Under a drone's body hangs a beam made of two upright side plates, which carries the landing legs. Four of these parts join the beam to the body.

Datum: the body's flat underside, midway between the side plates.
- Body: two threaded spacers behind a 1.5 mm plate take M3 screws from below, 22 mm to each side.
- Side plates: 2.5 mm thick, inner faces 29.4 mm apart, top edges 3.5 mm below the body. Each has one M3 clearance hole, 7.5 mm below the body.
- A leg swings below: stay within 12 mm of the body.
- Along the beam, 12 mm is free.
- A hard landing pushes the beam up with 370 N, shared by the four.
- Make 240 a year, light and rustproof.

Each hanger passes about 92 N from the side plates into the body. I mill it from 6061 as one small T, so there is no bent corner to flex and the distance between the side plates is cut, not bent.

The middle block is 29.4 mm wide and 11 mm deep, and both side plates lie flat on its ends. An M3 hole tapped 7 mm into each end holds them. Two ears reach out over the plates' top edges to the body screws. They are 3 mm thick, which leaves 0.5 mm above the side plates, so the load goes through the screws and end faces as intended.

The part is 8 mm wide and 52 mm long, with 3 mm corners. In a landing the flat top presses on the body, so the body screws are relieved and only hold the beam up in flight.

CAD program (build123d, mm):

```python
"""Hanger, drawn upside down: z = 0 is the face on the body, and z grows downward."""

from build123d import *

HANGER_Y = 22
CLEAR = {2: 2.4, 3: 3.4, 4: 4.2}
STRUT_D = 22
SIDE_T, SIDE_PLAY, THRUST_T = 2.5, 0.2, 1
SIDE_Y = STRUT_D / 2 + SIDE_T  # outer face of the leg's own plates, which turn between the side plates
CHEEK_Y = SIDE_Y + THRUST_T + SIDE_PLAY  # inner face of a side plate
HANGER_W, HANGER_L, EAR_T, HANGER_H, HANGER_SCREW_Z = 8, 52, 3, 11, 7.5
SIDE_TAP = 7
LOW = (Align.CENTER, Align.CENTER, Align.MIN)

with BuildPart() as hanger:
    with BuildSketch():
        RectangleRounded(HANGER_W, HANGER_L, 3)
    extrude(amount=EAR_T)
    Box(HANGER_W, 2 * CHEEK_Y, HANGER_H, align=LOW)
    with GridLocations(0, 2 * HANGER_Y, 1, 2):
        Hole(CLEAR[3] / 2)
    with Locations(*[Pos(0, side * CHEEK_Y, HANGER_SCREW_Z) * Rot(-90 * side, 0, 0) for side in (1, -1)]):
        Hole(3 / 2, SIDE_TAP)

result = hanger.part
```
